- Job: upright front plate of a lift; it holds two profile rails on which a column climbs 800 mm.
- Datum: centreline, at the rails' lower end.
- Rails: 28 mm wide, 1025 mm long, centres at ±145 mm, 13 M8 screws each from 40 mm up at 80 mm pitch. One rail needs an edge to lie against. The blocks on them are 60 mm wide and run 6 mm above the rails' seats.
- Behind: a 210 mm wide steel channel and a shoe, welded on to make a closed box.
- Below: a foot plate with its top at 11 mm, notched beyond ±112 mm.
- Rubber buffers at 55 and 905 mm, each on two M8 at ±10 mm; M12x1 switches at 37 and 1001 mm, 70 mm off centre.
- Load: 1500 Nm about the vertical, and as much again that tips the column toward the plate or away from it when the arm reaches out; through two blocks on each rail, 97 mm long and 100 mm apart between centres, that cover 197 mm of each rail.
- 300 a year, inside a closed cabinet.

Welding pulls a long plate out of flat, so the rail seats must be cut afterwards. I start with 20 mm S235, laser-cut, and mill 5 mm off along both edges once the box is welded. That leaves 15 mm under the rails, and 1 mm between the blocks and the uncut middle.

The cut leaves a shoulder that locates one rail. The other seat is 0.5 mm wider, so that rail can be aligned to the first.

The twisting load puts 1500 / 0.29 = 5.2 kN on each rail. The rail stands 40 mm outside the box's wall; on 197 mm of 20 mm plate that is 16 MPa. Tipping is harder on it: 1500 / 0.1 / 2 = 7.5 kN on each block, which on 97 mm of plate is 46 MPa. Together they make 62 MPa, against a yield point of 225 MPa at this thickness.

The plate is 330 mm wide. Its middle stops 1 mm above the foot plate, while the sides run down through the notches to support the rails to their ends. Six 9 mm holes hold the welded mast on the mill.

The part in CadQuery (millimetres):

```python
"""Mast. The rails' seats and their shoulder are milled after welding, while the mast lies on its back.

Drawn flat: y is the height above the floor, with the rails' lower end at y = 160, and z runs back from the front face.
"""

import cadquery as cq

STROKE = 800
DECK_Z = 156
LIFT_T = 15
SHOULDER_H = 5
LIFT_Z = DECK_Z + LIFT_T
RAIL_Y = 145
RAIL_Z = 160
RAIL_L = 1025
RAIL_PITCH = 80
RAIL_W = 28
BLOCK_W = 60
OVERTRAVEL, LIFT_SHIM = 14, 1  # free way beyond each end of the stroke, in which a buffer gives; the middle size of the shims under the mast
CARRIAGE_Z = LIFT_Z + OVERTRAVEL + 2
CARRIAGE_H = 184
MAST_HALF = 165
MAST_Z = LIFT_Z + LIFT_SHIM
MAST_TOP = RAIL_Z + RAIL_L
LUG_Z = 230
LUG_H = 20
BUFFER_H = 30
CLEAR = {2.5: 2.9, 3: 3.4, 4: 4.5, 5: 5.5, 6: 6.6, 8: 9, 10: 11, 12: 13.5, 14: 15.5, 16: 17.5}

RAIL_SCREWS = [RAIL_Z + (k + 0.5) * RAIL_PITCH for k in range(13)]
BUFFER_Z, BUFFER_SCREWS = (LUG_Z - BUFFER_H / 2, LUG_Z + LUG_H + STROKE + BUFFER_H / 2), (-10, 10)
LIMIT_WAY = 10
LIMIT_Y = 70
LIMIT_Z = (CARRIAGE_Z + LIMIT_WAY, CARRIAGE_Z + CARRIAGE_H + STROKE - LIMIT_WAY)
GUIDE_PLATE_T = LIFT_T + SHOULDER_H
RAIL_SEATS = (RAIL_W / 2 - RAIL_Y, RAIL_Y - RAIL_W / 2 - 0.5)
CLAMP_HOLE = 9  # for holding down on the mill
MAST_CLAMPS = [(side * 65, z) for side in (-1, 1) for z in (230, 680, 1100)]

clear = [(side * RAIL_Y, z) for side in (-1, 1) for z in RAIL_SCREWS] + [(y, z) for z in BUFFER_Z for y in BUFFER_SCREWS]
leg = RAIL_Y - BLOCK_W / 2 + 3
half = [(leg, MAST_Z), (leg, RAIL_Z), (MAST_HALF, RAIL_Z), (MAST_HALF, MAST_TOP)]

# threads are plain, at the major diameter
mast = (
    cq.Workplane("XY")
    .polyline(half + [(-y, z) for y, z in half[::-1]])
    .close()
    .extrude(GUIDE_PLATE_T)
    .faces(">Z")
    .workplane()
    .pushPoints(clear)
    .hole(CLEAR[8])
    .pushPoints([(LIMIT_Y, z) for z in LIMIT_Z])
    .hole(12)
    .pushPoints(MAST_CLAMPS)
    .hole(CLAMP_HOLE)
)

for x0, x1 in ((-MAST_HALF, RAIL_SEATS[0]), (RAIL_SEATS[1], MAST_HALF)):
    seat = cq.Workplane("XY").box(x1 - x0, RAIL_L, SHOULDER_H, centered=False).translate((x0, RAIL_Z, 0))
    mast = mast.cut(seat)

result = mast
```
